The front of a small robot car rides on two free-rolling balls. Design the holder for one ball; we use 1,000 a year, and the tool must be cheap.

Take the underside of the car's plate as zero. The plate is 3 mm acrylic sheet, whose thickness varies by some tenths, with a 12.7 mm hole for each holder. There is no room for screws beside it: keep within 12 mm of the hole's axis. Above the plate there is free space.

The ball is acetal, 10 mm across, and its lowest point must lie 9.5 mm down. The plate leans 5° to the floor, and track joints with 1 mm steps must pass under the holder. Each ball carries 0.2 N when driving and up to 3 N when someone presses on the car.

The ball must stay in when the car is lifted. It picks up hair, so pupils must be able to take it out and put it back by hand.

Snapping in and out calls for a tough, slippery plastic, so I mould it in polypropylene.

A 12.5 mm stem is pushed up into the plate until a 15 mm flange meets the underside and takes the load. Three crush ribs, 13 mm across, bite 0.15 mm each. Their full height lies in the first 1.5 mm, so the sheet's thickness doesn't matter.

Below, the ball runs against a seat between three rigid guards, which take side knocks, and three spring fingers. Each finger's hook reaches 0.3 mm inside the ball's radius. The finger is 0.8 mm thick but curved, so at its root the corners of the inner face lie 0.64 mm from the neutral axis. Over 5.6 mm of length the strain there is 3 × 0.64 × 0.3 / 5.6² = 1.8 %, which polypropylene bears again and again.

The rim ends 7.3 mm down, which at 5° leaves 1.7 mm to the floor when the ball reaches 9.5 mm down. The socket is 0.25 mm wider than the ball, so under load the ball rises 0.16 mm from the centre of the seat's sphere to the edge of the seat's hole. I therefore put that centre 4.66 mm down: at 4.5 mm the ball would reach only 9.34 mm down and leave 1.5 mm under the rim. A 6.4 mm hole through the seat lets a pen push the ball out from above.

Windows over the hooks let the mould reach them from above, so the tool opens straight, without slides.

The part in build123d (millimetres):

```python
"""Caster cup. A stem with three crush ribs that is pushed into the plate up to its flange. Under it the ball runs on a seat, between three rigid guards
and three spring fingers with hooks; a pen pushes it out from above for cleaning."""

import math
from build123d import *

CUP_D, CUP_H, CUP_WALL, CUP_DRAFT = 12.5, 8, 0.9, 0.5
RIB_D, RIB_W, RIB_CREST_H, RIB_H = 13, 0.4, 1.5, 3  # crush ribs, which grip in a plate of any thickness
CUP_FLANGE_D, CUP_FLANGE_T, CUP_FILLET = 15, 1, 0.3
BALL_D, SEAT_DROP, SOCKET_D, SEAT_HOLE_D = 10, 4.66, 10.25, 6.4  # under load the ball's centre rises 0.16 above the seat's, to 4.5 down
SKIRT_D, SKIRT_RIM_Z, SKIRT_DRAFT = 12, -7.3, 1
FINGER_COUNT, FINGER_W, FINGER_DRAFT, SLIT_W = 3, 3.8, 3, 1.1
HOOK_REACH, HOOK_Z, HOOK_RAMP_H, HOOK_LAND = 0.3, -6.6, 1, 0.2


def round_corners(sketch, corners):
    """Fillets the sketch at each (x, y, radius)."""
    for x, y, radius in corners:
        fillet(sketch.vertices().sort_by_distance((x, y, 0))[0], radius)


def slope(angle):
    return math.tan(math.radians(angle))


def cup_radius(z):
    return CUP_D / 2 - z * slope(CUP_DRAFT)


def cup_bore_radius(z):
    return cup_radius(CUP_H) - CUP_WALL - (CUP_H - z) * slope(CUP_DRAFT)


def finger_bands(width, draft):
    """A radial band through each finger, so wide at the plate and narrowing downward by the draft."""
    foot = width / 2 + SKIRT_RIM_Z * slope(draft)
    with BuildPart() as bands:
        with BuildSketch(*[Plane.YZ.rotated((0, 0, k * 360 / FINGER_COUNT)) for k in range(FINGER_COUNT)]):
            Polygon((-foot, SKIRT_RIM_Z), (foot, SKIRT_RIM_Z), (width / 2, 0), (-width / 2, 0), align=None)
        extrude(amount=CUP_FLANGE_D / 2)
    return bands.part


def cup_skirt(*inside):
    """The ring under the flange from which fingers and guards are cut, with the given inner outline from the flange down."""
    root = (SKIRT_D / 2, -CUP_FLANGE_T)
    rim_r = SKIRT_D / 2 + (SKIRT_RIM_Z + CUP_FLANGE_T) * slope(SKIRT_DRAFT)
    with BuildPart() as skirt:
        with BuildSketch(Plane.XZ) as section:
            Polygon((inside[0][0], 0), *inside, (rim_r, SKIRT_RIM_Z), root, (CUP_FLANGE_D / 2, -CUP_FLANGE_T), (CUP_FLANGE_D / 2, 0), align=None)
            round_corners(section, [(*root, CUP_FILLET)])
        revolve(axis=Axis.Z)
    return skirt.part


def finger_inside():
    """Down the finger's inner face to the tip of its hook."""
    return [(cup_bore_radius(0), 0), (cup_bore_radius(HOOK_Z + HOOK_RAMP_H), HOOK_Z + HOOK_RAMP_H), (BALL_D / 2 - HOOK_REACH, HOOK_Z)]


def hook_windows():
    """The room over each hook, up through the floor: the mould reaches the hooks from above, so nothing is stripped."""
    bands = finger_bands(FINGER_W, FINGER_DRAFT)
    with BuildPart() as windows:
        with BuildSketch(Plane.XZ):
            Polygon((0, 0), *finger_inside(), (0, HOOK_Z), align=None)
        revolve(axis=Axis.Z)
        add(bands, mode=Mode.INTERSECT)
    return windows.part


socket_r, hook_r, rim_r = SOCKET_D / 2, BALL_D / 2 - HOOK_REACH, cup_radius(CUP_H)
finger_ring = cup_skirt(*finger_inside()[1:], (hook_r, HOOK_Z - HOOK_LAND), (BALL_D / 2, SKIRT_RIM_Z))
guard_ring = cup_skirt((socket_r, -CUP_FLANGE_T), (socket_r - (SKIRT_RIM_Z + CUP_FLANGE_T) * slope(CUP_DRAFT), SKIRT_RIM_Z))
fingers = finger_ring & finger_bands(FINGER_W, FINGER_DRAFT)
guards = guard_ring - finger_bands(FINGER_W + 2 * SLIT_W, -SKIRT_DRAFT)
windows = hook_windows()
with BuildPart() as rib:  # a V that runs out into the stem as a lead-in
    for z, crest_r in ((0, RIB_D / 2), (RIB_CREST_H, RIB_D / 2 - RIB_CREST_H * slope(CUP_DRAFT)), (RIB_H, rim_r)):
        with BuildSketch(Plane.XY.offset(z)):
            Polygon((crest_r, 0), (crest_r - (RIB_D - CUP_D), RIB_W), (crest_r - (RIB_D - CUP_D), -RIB_W), align=None)
    loft(ruled=True)
with BuildPart() as cup:
    with BuildSketch(Plane.XZ) as section:
        Polygon(
            (SEAT_HOLE_D / 2, 0), (cup_bore_radius(0), 0), (rim_r - CUP_WALL, CUP_H), (rim_r - CUP_FILLET, CUP_H), (cup_radius(CUP_H - CUP_FILLET), CUP_H - CUP_FILLET),
            (CUP_D / 2, 0), (CUP_FLANGE_D / 2, 0), (CUP_FLANGE_D / 2, -CUP_FLANGE_T), (SEAT_HOLE_D / 2, -CUP_FLANGE_T), align=None,
        )
        with Locations((0, -SEAT_DROP)):
            Circle(socket_r, mode=Mode.SUBTRACT)
    revolve(axis=Axis.Z)
    add([fingers, guards])
    add(windows, mode=Mode.SUBTRACT)
    with PolarLocations(0, FINGER_COUNT):
        add(rib.part)

result = cup.part
```
